Behind the tail pulley of our parcel conveyor there is a gap in front of the back wall, and small goods fall into it. Close it as far as the moving belt allows.

Take the pulley's axis as datum. The belt's outer surface runs at a radius of 55.8 mm, and is rising where it faces the back wall. The wall's flat inner face stands 95 behind the axis. For tracking, the axis can be shifted up to 2 towards the wall and 10 away from it. The deck's top is 51 above the axis. The belt is 902 wide, and the side plates stand 935 apart.

The piece is carried by the back wall and comes off with it. The corner of a 25 kg parcel may come down on it; assume that 100 of its length bears this. It must never touch the belt. The surroundings are dusty, at 5 to 40 °C. We build 300 conveyors a year, with one piece in each.

A small shelf on the back wall closes most of the gap. It is an angle of 3 mm S235, 35 x 35 and 902 long, the width of the belt. It is laser-cut, bent once, and welded and powder-coated with the wall. That length leaves 16 to each side plate, so wall and shelf go in together without catching.

The shelf's top lies 21 above the pulley's axis, and its free edge 60 behind it. In the pulley's normal place the belt passes about 7 from that edge. With the axis shifted fully back, nearly 5 remains. The belt rises past the edge, so it pushes goods up and away from the slit.

The other leg hangs down flat on the wall, which gives the weld a long seat.

Under a parcel's corner the shelf bends at its fold: 245 N x 32 / (100 x 3² / 6) = 52 MPa, well below the steel's yield.

CAD program (OpenSCAD, mm):

```openscad
// Tail filler. An angle on the back wall that keeps small goods from falling behind the pulley.
// X runs along the pulley. Y = 0 is the wall's inner face, 95 behind the pulley's axis, which lies toward -Y.
// Z = 0 is the deck's top, 51 above that axis.

$fn = 96;

BED_T = 3;
BELT_W = 902;
FILLER_Z = -30;  // the shelf's top, from the deck's top
FILLER_W = 35;

BEND_R = BED_T;  // inner radius of the bend


// Points of a quarter circle about c, from angle a to angle b.
function arc(c, r, a, b, n = $fn / 4) =
    [for (i = [0 : n]) c + r * [cos(a + (b - a) * i / n), sin(a + (b - a) * i / n)]];


// Section of the angle in y and z, its outer faces on y = 0 and z = FILLER_Z.
module section() {
    bend = [-BED_T - BEND_R, FILLER_Z - BED_T - BEND_R];
    polygon(concat(
        [[0, FILLER_Z - FILLER_W]],
        arc(bend, BEND_R + BED_T, 0, 90),
        [[-FILLER_W, FILLER_Z], [-FILLER_W, FILLER_Z - BED_T]],
        arc(bend, BEND_R, 90, 0),
        [[-BED_T, FILLER_Z - FILLER_W]]
    ));
}


module filler() {
    rotate([90, 0, 90])
        linear_extrude(BELT_W, center = true)
            section();
}

filler();
```
